Floor of a 15 kg robot, 25 a year. Datum: robot's middle, plate's underside; x forward.

- Shell: inside 526 x 372, corners cut 31 mm; lowered 3 mm ahead, then slid back. M4 at x = ±70, ±200, y = ±171, scattered 0.5 mm.
- Motor mounts below: M4 at x = ±119, ±151, y = ±145. Wheels: x = ±135, y = ±171.5, needing 88 mm length beyond y = ±153.5. Front ones bear 22 N; the ground is 1 mm out of flat.
- Charging pad: 160 across, axis 71 up, x = 246 to 265; beside it, metal stays 15 mm off its rim. Bracket: M4 (219,±45), (219,±70).
- Receiver, 20 W: M4 (49,±74.5), (111,±74.5).
- Battery: M4 (-193,±103), (-157,±103).
- Bumper, 720 N: M4 (-50,±30), (-50,±85).
- Controller: M3 x = -74, 4, y = 0, ±69.
- Clips, fuse: M4 (20,136), (190,-127), (-84,-105).
- Grommets, 16 mm: (-97,0), (25,0), (25,40).
- Sensors, 2.9 mm screws ±8 along angle: (216,-150.9) 155°, (197.4,142.3) 25°, (-216,150.9) -25°, (-197.4,-142.3) 205°, (205,-10.3) 270°.

Four wheels on a stiff plate would rock on uneven ground. I let the plate be the spring: two 4 mm slots beside each front mount, from y = 90 mm outward, leave a leaf 46 mm wide. With a rigid root it gives 42 N/mm at the wheel; the plate behind it gives too, so perhaps half that. The rear mounts stay on solid plate.

Sheet of 5052-H32, 3 mm thick, is laser-cut and stays flat. It also spreads the receiver's 20 W: 0.18 m² at 8 W/m²K warms by about 14 K.

The outline is 521 x 370 mm. That leaves 1 mm to the shell, and 3 mm more at the rear for its slide. The shell's holes are 5.5 mm, to take up scatter. A notch 136 mm wide in front keeps the metal beside the pad 16 mm from its rim.

Sheet this thin is poor to tap, so the 15 M4 points that need a thread in the plate are drilled 5.4 mm for clinch nuts.

The part in CadQuery (millimetres):

```python
"""Base plate."""

import math
import cadquery as cq

THIN = 2
THICK = 3
CLEAR = {2.5: 2.9, 3: 3.4, 4: 4.5, 5: 5.5}  # clearance holes
CLINCH_HOLE = {3: 4.2, 4: 5.4}
STANDOFF_HOLE = 4.2
BODY_L = 530
BODY_W = 376
CORNER = 32
HOUSING_Y = 151.5
HOUSING_NUT_X, HOUSING_NUT_Y, SHELL_HOLE = 65, 171, 5.5  # wide holes in the base plate take up the welded shell's scatter
WHEEL_R = 38
WHEELBASE = 270
MOTOR_Y = 139  # face of the gearbox
MOUNT_UP = 22
MOUNT_T = 12
MOUNT_SCREW_X = 16
BASE_LOW = WHEEL_R + MOUNT_UP
BASE_GAP, SHELL_SHIFT = 1, 3  # the shell comes down this far ahead, then slides back over the pad
WHEEL_NOTCH, PAD_NOTCH_W, PAD_NOTCH_X = 88, 136, 238
LEAF_W, LEAF_ROOT, LEAF_SLOT = 46, 90, 4  # each front wheel hangs on a leaf of the base plate, about 20 N/mm, so that all four keep their grip
GROMMETS = [(-97, 0), (25, 0), (25, 40)]
GROMMET_HOLE = 16
BATTERY_X = -175
FUSE_HOLDER_AT = (-97, -105)
FUSE_TAB = 13
STRAP_HOLES = [(x, y) for x in (-18, 18) for y in (-103, 103)]
BRACKET_SLOTS = [(-27, y) for y in (-70, -45, 45, 70)]
CLIP_AT = (20, 122)
CLIP_REACH = 14
PAD_CLIP_AT = (190, -141)
CONTROL_X = -35
CONTROL_HOLES = [(x, y) for x in (-39, 39) for y in (-69, 0, 69)]
SENSOR_EMITTER = -10.25
SEAT_SCREWS = 16
EDGE_DROP, EDGE_TILT, EDGE_AIM = 11, 45, 25  # the beam leans from the upright, and is turned toward its own axle
EDGE_SPOT = (186, 191)  # where it meets the ground: the four spots enclose all four treads, however the vehicle is turned
DOCK_SENSOR_X = 205
PAD_T = 19
RECEIVER_PAD_X = BODY_L / 2 - PAD_T
RX_AT = (80, 0)
RX_HOLES = [(x, y) for x in (-74.5, 74.5) for y in (-31, 31)]
BUMPER_X = -34
BUMPER_NUTS = [(-16, y) for y in (-85, -30, 30, 85)]


def polar(r, angle):
    return r * math.cos(math.radians(angle)), r * math.sin(math.radians(angle))


def edge_seat(u, v):
    """x, y and turn of the holder whose beam falls on the spot at that corner."""
    turn = 90 - 90 * v + u * v * EDGE_AIM
    ahead, aside = polar((BASE_LOW - EDGE_DROP) * math.tan(math.radians(EDGE_TILT)), turn + 90), polar(SENSOR_EMITTER, turn)
    return u * EDGE_SPOT[0] - ahead[0] + aside[0], v * EDGE_SPOT[1] - ahead[1] + aside[1], turn


CORNERS = {"front right": (1, -1), "front left": (1, 1), "rear right": (-1, -1), "rear left": (-1, 1)}
SENSOR_SEATS = {**{f"{corner} edge": edge_seat(u, v) for corner, (u, v) in CORNERS.items()}, "dock": (DOCK_SENSOR_X, SENSOR_EMITTER, 270)}  # its beam is on the centre line
BUMPER_SCREWS = [(BUMPER_X + x, y) for x, y in BUMPER_NUTS]
MOUNT_SCREWS = [(u * WHEELBASE / 2 + s * MOUNT_SCREW_X, v * (MOTOR_Y + MOUNT_T / 2)) for u, v in CORNERS.values() for s in (-1, 1)]
SHELL_SCREWS = [(u * WHEELBASE / 2 + s * HOUSING_NUT_X, v * HOUSING_NUT_Y) for u, v in CORNERS.values() for s in (-1, 1)]
STRAP_SCREWS = [(BATTERY_X + x, y) for x, y in STRAP_HOLES]
BRACKET_SCREWS = [(RECEIVER_PAD_X + x, y) for x, y in BRACKET_SLOTS]
RECEIVER_SCREWS = [(RX_AT[0] + y, RX_AT[1] - x) for x, y in RX_HOLES]
PILLAR_AT, FUSE_SCREW = (PAD_CLIP_AT[0], PAD_CLIP_AT[1] + CLIP_REACH), (FUSE_HOLDER_AT[0] + FUSE_TAB, FUSE_HOLDER_AT[1])
HOLDER_SCREWS = [(x + u, y + v) for x, y, turn in SENSOR_SEATS.values() for u, v in (polar(s * SEAT_SCREWS / 2, turn) for s in (-1, 1))]
BASE_NUTS = [*STRAP_SCREWS, *BRACKET_SCREWS, *RECEIVER_SCREWS, (CLIP_AT[0], CLIP_AT[1] + CLIP_REACH), PILLAR_AT, FUSE_SCREW]
STANDOFFS = [(CONTROL_X + x, y) for x, y in CONTROL_HOLES]
LEAF_SLOTS = [(WHEELBASE / 2 + s * (LEAF_W + LEAF_SLOT) / 2, v * BODY_W / 2) for s in (-1, 1) for v in (-1, 1)]

inset = THIN + BASE_GAP
base = (
    cq.Workplane("XY")
    .moveTo(SHELL_SHIFT / 2, 0)
    .rect(BODY_L - 2 * inset - SHELL_SHIFT, BODY_W - 2 * inset)
    .extrude(THICK)
    .edges("|Z")
    .chamfer(CORNER - inset * (2 - math.sqrt(2)))
    .rarray(WHEELBASE, BODY_W, 2, 2)
    .rect(WHEEL_NOTCH, BODY_W - 2 * (HOUSING_Y + THIN))
    .cutBlind(THICK)
    .pushPoints([(BODY_L / 2, 0)])
    .rect(BODY_L - 2 * PAD_NOTCH_X, PAD_NOTCH_W)
    .cutBlind(THICK)
    .edges("|Z")
    .fillet(3)
    .pushPoints(LEAF_SLOTS)
    .slot2D(BODY_W - 2 * LEAF_ROOT, LEAF_SLOT, 90)
    .cutBlind(THICK)
)
for spots, d in ((MOUNT_SCREWS + BUMPER_SCREWS, CLEAR[4]), (SHELL_SCREWS, SHELL_HOLE), (BASE_NUTS, CLINCH_HOLE[4]), (STANDOFFS, STANDOFF_HOLE), (GROMMETS, GROMMET_HOLE), (HOLDER_SCREWS, CLEAR[3])):
    base = base.pushPoints(spots).circle(d / 2).cutBlind(THICK)

result = base
```
